At the end of a robot's box arm a motor stands on a round adapter that plugs into the elbow's reducer seat, 111 mm lower down. This part closes the arm's top there and supports the adapter's flange, which is 236 mm across, with six M8 screws on a 214 mm circle. The adapter's 186 mm body, with an O-ring on it, passes down through the part and is centred only by the lower seat. Around the elbow axis the arm has a half-round end of 124 mm inside radius; its side plates are 248 mm apart and a cross wall begins at 129 mm. The motor weighs 14 kg and reacts with 13 N m. 60 a year.

Two tight bores 111 mm apart would fight each other, so this plate only supports the flange. Its 192 mm bore leaves 3 mm round the adapter's body, and the O-ring passes without touching an edge.

I laser-cut it from 15 mm S235 to the arm's inside outline: a 124 mm radius running into a 248 mm wide strip that ends at the cross wall. Welding will pull it slightly, so it is set 1 mm proud and a 238 mm face is milled back afterwards, together with the seat below. The flange then lies flat.

That leaves 14 mm for the M8 threads, 1.75 diameters. On the 214 mm circle they have 7 mm of steel toward the bore and 13 mm toward the rim. Motor weight and torque are small for such a plate.

CAD program (CadQuery, mm):

```python
"""Tip plate."""

import cadquery as cq

ARM_W = 260
ARM_T = 6
ARM_INSIDE = ARM_W - 2 * ARM_T
TIP_L = 135
TIP_T = 15
SEAT_FACE = 1  # seat and tip plate stand out by so much, and are faced back after welding
TIP_BORE = 192
ADAPTER_FLANGE = 236
ADAPTER_CIRCLE = 214

TIP_FACE_D = ADAPTER_FLANGE + 2


def tip_blank(length):
    r = ARM_INSIDE / 2
    return (
        cq.Workplane("XY")
        .moveTo(0, -r)
        .lineTo(length, -r)
        .lineTo(length, r)
        .lineTo(0, r)
        .threePointArc((-r, 0), (0, -r))
        .close()
        .extrude(TIP_T)
    )


plate = (
    tip_blank(TIP_L - ARM_T)
    .faces(">Z")
    .workplane(origin=(0, 0, TIP_T))
    .cboreHole(TIP_BORE, TIP_FACE_D, SEAT_FACE)
    .faces(">Z")
    .workplane(origin=(0, 0, TIP_T))
    .polarArray(ADAPTER_CIRCLE / 2, 0, 360, 6)
    .hole(8)
)

result = plate
```
